Two 120 mm fans draw warm air up out of a coolant unit through vents in its lid. Design the part that carries them; 2,000 a year.

Datum: unit's centreline (x), its front (y). The vent fields, and so the fans, are centred at x −82 and 40, y 723. Each fan is 25 mm deep, weighs 170 g and has M4 screws on a 105 mm square, put in from above. The lid's underside is 28 mm above the supports. These are two sheet flanges, x −166 to −146 and x 17 to 37, both from y 713 rearward. They have M4 threads at (−158; 722), (−158; 802) and (29; 802).

Sensors rise past this level at x 90, from y 814 back, and a tank stands beyond x 137. The air is warm and dry, but pipes run below.

With 28 mm of height and 25 mm fans there is room for a flat sheet and little else. I take 1.5 mm galvanised steel, punched, with no bends; the fans then end 1.5 mm below the lid.

The sheet spans x −166 to 104 and y 659 to 811. The rear edge stops 3 mm short of the sensors and still takes in the two support screws at y 802. Each fan has a 114 mm opening, which leaves 8 mm of metal between the two and 7 mm at the front and right edges.

The fans' screws bite into M4 collars drawn downward, with 1.5 + 1.3 = 2.8 mm of thread, so no loose nut can drop into the unit. Three 4.5 mm holes take the support screws.

The right fan overhangs its support: the sheet runs on for 67 mm, and a single screw holds that side. For a fan of 170 g I accept this, but I would listen for rattle on the first units.

CAD program (FreeCAD, mm):

```python
"""Fan deck."""

import FreeCAD as App
import Part
from FreeCAD import Vector

T = 1.5                                    # sheet
COLLAR = 1.3                               # height of tapped collars
CLEAR = {3: 3.4, 4: 4.5, 5: 5.5, 6: 6.6}
FAN_XS, FAN_Y = (-82, 40), 723
FAN_PITCH = 105
FAN_HOLE = 114
WALL_XS = (-146, 17)
WALL_Y = 797
WALL_HOLE_X = 12
DECK_XS, DECK_YS = (-166, 104), (659, 811)
DECK_SCREWS = [(WALL_XS[0] - WALL_HOLE_X, WALL_Y - 75), (WALL_XS[0] - WALL_HOLE_X, WALL_Y + 5), (WALL_XS[1] + WALL_HOLE_X, WALL_Y + 5)]
THREAD = 4


def grid(dx, dy, x=0, y=0):
    return [(x + i * dx / 2, y + j * dy / 2) for i in (-1, 1) for j in (-1, 1)]


def cylinders(points, diameter, z0, z1):
    return [Part.makeCylinder(diameter / 2, z1 - z0, Vector(x, y, z0)) for x, y in points]


fan_screws = [p for x in FAN_XS for p in grid(FAN_PITCH, FAN_PITCH, x, FAN_Y)]

collars = cylinders(fan_screws, THREAD + T, -COLLAR, 0)

holes = (
    cylinders([(x, FAN_Y) for x in FAN_XS], FAN_HOLE, -COLLAR - 1, T + 1)
    + cylinders(DECK_SCREWS, CLEAR[4], -COLLAR - 1, T + 1)
    + cylinders(fan_screws, THREAD, -COLLAR - 1, T + 1)
)

deck = Part.makeBox(DECK_XS[1] - DECK_XS[0], DECK_YS[1] - DECK_YS[0], T, Vector(DECK_XS[0], DECK_YS[0], 0))
deck = deck.fuse(collars).cut(holes).removeSplitter()

result = deck
Part.show(result)
```
